Each end of the lifting belt is held at the mast's foot in an anchor. You design the toothed plate that locks the belt into it. The belt is a T10, 50 mm wide; its teeth are 2.5 mm high and 5.3 mm wide at the root. The anchor has a channel 77 mm wide, 7 mm deep and 74 mm long. In its floor a second channel, 51 mm wide, takes the belt's back, which leaves a land 13 mm wide on each side. The plate must seat on those lands, since they set the squeeze on the belt.

The mast's face lies 1 mm behind the open channel, so nothing may stand out. Fitters can drive screws only from the anchor's far side. The belt end pulls with up to 1.8 kN, and the load hangs on it. Sixty a year.

The channel's 7 mm depth and the mast behind it set the thickness: 7 mm, flush. The plate is 76 mm wide, for 0.5 mm of play on each side, and 70 mm long, which holds seven teeth. Each takes 1,800 / 7 = 257 N, before any help from friction.

The grooves are 6 mm wide and 2.6 mm deep at 10 mm pitch, so the teeth drop in and the belt's land lies flat on the plate. They are 54 mm long and run only 1.5 mm over each land, which leaves 11 mm of plain metal on each side to seat on. Under them 4.4 mm remain.

Six M5 threads, three on each side, lie 32 mm from the middle, in the centre of the lands. The screws come from the anchor's side and end inside the plate. It is milled from 6061 flat bar on both sides and anodised.

The part in build123d (millimetres):

```python
"""Belt grip."""

from build123d import *

BELT_PITCH = 10
BELT_BACK = 2
T_BELT_W = 50
GROOVE_W = 6
GROOVE_H = 2.6
ANCHOR_BLOCK = (112, 74, 12)
GRIP_W = 76
GRIP_L = 70
GRIP_T = 7
UP = (0, 0, 1)


def both(size):
    return (-size, size)


def facing(point, z, x=None):
    return Plane(point, x_dir=x, z_dir=z).location


def seats(way, xs, ys, zs):
    """A grid of places whose z points along way: where screws bear, with their heads that way."""
    xs, ys, zs = (v if isinstance(v, (tuple, list, range)) else [v] for v in (xs, ys, zs))
    return [facing((x, y, z), way) for x in xs for y in ys for z in zs]


def on(places, spots):
    """Each spot on each place."""
    places, spots = (v if isinstance(v, list) else [v] for v in (places, spots))
    return [place * spot for place in places for spot in spots]


GRIP_SEATS = seats(UP, both(GRIP_W / 2 - 6), (10, 35, 60), BELT_BACK + ANCHOR_BLOCK[2])
CUT = Mode.SUBTRACT
STANDING = (Align.CENTER, Align.CENTER, Align.MIN)


def disc(d, z0, z1, spots=Pos(), mode=Mode.ADD):
    """A cylinder from z0 to z1 along the z of each spot."""
    with Locations(on(spots, Pos(0, 0, min(z0, z1)))):
        Cylinder(d / 2, abs(z1 - z0), align=STANDING, mode=mode)


def slab(xs, ys, zs, r, plane=Plane.XY, mode=Mode.ADD):
    """A rectangle with round corners on the plane, extruded from zs[0] to zs[1]."""
    with BuildSketch(plane.offset(zs[0])) as outline:
        with Locations((sum(xs) / 2, sum(ys) / 2)):
            RectangleRounded(xs[1] - xs[0], ys[1] - ys[0], r)
    extrude(outline.sketch, zs[1] - zs[0], mode=mode)


def holes(spots, d, depth, start=0):
    """Holes that run from start to depth below each seat. Threads are drawn at their major diameter."""
    disc(d, -depth, -start, spots, CUT)


with BuildPart() as grip:
    slab(both(GRIP_W / 2), (0, GRIP_L), (-GRIP_T, 0), 2)
    with BuildSketch():
        with Locations([(0, (k + 0.5) * BELT_PITCH) for k in range(GRIP_L // BELT_PITCH)]):
            SlotCenterToCenter(T_BELT_W - 2, GROOVE_W)
    extrude(amount=-GROOVE_H, mode=CUT)
    holes(GRIP_SEATS, 5, 40)

result = grip.part
```
